This lid closes a sewer crawler's sealed body, 24 a year, under 3 m of sewage with 0.5 bar inside.

Datum: x from the middle axle, tail positive; y from the centre line; z from the body's rim. The rim spans x −170 to 145, 60 wide. Its opening is 298 × 43, corner radius 8.5, centred, with an O-ring round it. M3 screws enter the rim at y ±27, x −130 to 114 every 61, and at x −164, y ±22. Leads inside rise to z −7.4, and the camera's holder, just behind the nose wall, to z −7.3.

On top lies a 3 mm panel held by M3 screws at x 8, y ±18.5. Two M4 bolt ends with 9 mm washers hang 6.5 below it at x −3 and 11. The panel ends at x 131, with a notch 33 wide, corner radius 8.5, open to the tail from x 89.5.

Over the panel, a tow plate is held by M5 screws at x 100 and 125 and 5 mm dowels at x 112.5, y ±10. It pulls 1 kN at x 170, level to 40° up.

No hole inside the O-ring may go through, yet the fittings on top need depth. So the lid is 3 mm thick on the rim and carries a 7 mm spigot that fills the opening with 0.25 play. This gives 10 mm of metal for the panel's M3 threads and for two 10 mm pockets, 7 deep, that swallow the hanging bolt ends. The spigot also locates the lid and stays 0.4 clear of the leads and 0.3 clear of the camera's holder. It costs 0.24 kg, which I accept for having no leak paths.

A pad 32 wide rises 3.2 from the top at the tail. The tow plate then seats on metal, 0.2 above the panel, and its screws keep their preload. With the pad there are 13.2 mm under the plate, enough for M5 threads 10.3 deep and still blind.

It is milled from 6061 and anodised. The spigot's lower edge has a 0.5 chamfer to lead it in.

CAD program (CadQuery, mm):

```python
"""Lid. z = 0 is the face that is screwed down on the hull's rim."""

from math import radians, tan
import cadquery as cq

NOSE_X, TAIL_X = -170, 145
HULL_W = 60
WALL = 8.5
POCKET_R = 8.5
SIDE = HULL_W / 2
INSIDE = SIDE - WALL
LEAD_IN = 0.5
LID_T = 3
SPIGOT_T, SPIGOT_PLAY = 7, 0.25  # it locates the lid and keeps every hole inside the seal blind
LID_SCREW_X, LID_SCREW_PITCH, LID_SCREW_Y = -130, 61, 27
NOSE_SCREW_X, NOSE_SCREW_Y = -164, 22
LID_SCREWS = [(x, side * y) for side in (-1, 1) for x, y in [(NOSE_SCREW_X, NOSE_SCREW_Y), *((LID_SCREW_X + k * LID_SCREW_PITCH, LID_SCREW_Y) for k in range(5))]]
PANEL_TO = 131
PANEL_T = 3
PANEL_SCREWS = [(8, -18.5), (8, 18.5)]
EYE_X = 4
EYE_R = 7
EYE_POCKET_D = 10
EYE_POCKET = 7
EYE_LEGS = [(EYE_X - EYE_R, 0), (EYE_X + EYE_R, 0)]
TOW_BOLTS = [(100, 0), (125, 0)]
PAD_FROM = 90
PAD_W = 32
PAD_R = 8
PAD_H = PANEL_T + 0.2
TOW_DOWELS = [((TOW_BOLTS[0][0] + TOW_BOLTS[1][0]) / 2, y) for y in (-10, 10)]  # they take the pull's shear and yaw
TOW_DOWEL_D = 5
TOW_DOWEL_DEPTH = 6.5
TIGHT = 0.02
CLOSE_M3 = 3.2
TAP_DRILL = {2: 1.6, 3: 2.5, 4: 3.3, 5: 4.2}
IN_LID = (7.2, 8.3)
IN_PAD = (10.3, 11.5)
DRILL_POINT = 140
REAM, REAM_SHORT = 0.2, 0.6  # a dowel's hole is drilled so much smaller, and so much deeper


def section(*outline):
    """Half section of a round piece, from (diameter, z) corners."""
    return cq.Workplane("XZ").polyline([(d / 2, z) for d, z in outline]).close()


def blind_hole(size, depth, core, drill, point=DRILL_POINT):
    """The room of a drilled hole that is tapped or reamed to size, from z = 0 downward."""
    half = section((0, 0), (size, 0), (size, -depth), (core, -depth), (core, -drill), (0, -drill - core / 2 / tan(radians(point / 2))))
    return half.revolve(360, (0, 0, 0), (0, 1, 0))


def blind_thread(size, depths, point=DRILL_POINT):
    return blind_hole(size, depths[0], TAP_DRILL[size], depths[1], point)


def dowel_hole(d, depth):
    return blind_hole(d - TIGHT, depth, d - REAM, depth + REAM_SHORT)


def at(points, z, hole):
    """The same hole at each of the points, from height z downward."""
    room = hole.val()
    return cq.Workplane(origin=(0, 0, z)).pushPoints(points).eachpoint(lambda loc: room.moved(loc), True)


def opening(grow):
    """The hull's opening, larger all round by so much."""
    return (
        cq.Sketch()
        .push([((NOSE_X + TAIL_X) / 2, 0)])
        .rect(TAIL_X - NOSE_X - 2 * (WALL - grow), 2 * (INSIDE + grow))
        .reset()
        .vertices()
        .fillet(POCKET_R + grow)
    )


def pad():
    """The tow plate's seat."""
    return (
        cq.Sketch()
        .push([((PAD_FROM + PANEL_TO) / 2, 0)])
        .rect(PANEL_TO - PAD_FROM, PAD_W)
        .reset()
        .vertices()
        .fillet(PAD_R)
    )


plate = (
    cq.Workplane(origin=((NOSE_X + TAIL_X) / 2, 0, 0))
    .rect(TAIL_X - NOSE_X, HULL_W)
    .extrude(LID_T)
    .edges("|Z")
    .fillet(1)
    .cut(cq.Workplane().pushPoints(LID_SCREWS).circle(CLOSE_M3 / 2).extrude(LID_T))
)
spigot = (
    cq.Workplane()
    .placeSketch(opening(-SPIGOT_PLAY))
    .extrude(-SPIGOT_T)
    .faces("<Z")
    .edges()
    .chamfer(LEAD_IN)
)

lid = (
    plate.union(spigot)
    .union(cq.Workplane().placeSketch(pad()).extrude(LID_T + PAD_H))
    .cut(at(PANEL_SCREWS, LID_T, blind_thread(3, IN_LID)))
    .cut(at(TOW_BOLTS, LID_T + PAD_H, blind_thread(5, IN_PAD)))
    .cut(at(TOW_DOWELS, LID_T + PAD_H, dowel_hole(TOW_DOWEL_D, TOW_DOWEL_DEPTH)))
    .cut(cq.Workplane(origin=(0, 0, LID_T)).pushPoints(EYE_LEGS).circle(EYE_POCKET_D / 2).extrude(-EYE_POCKET))
)

result = lid
```
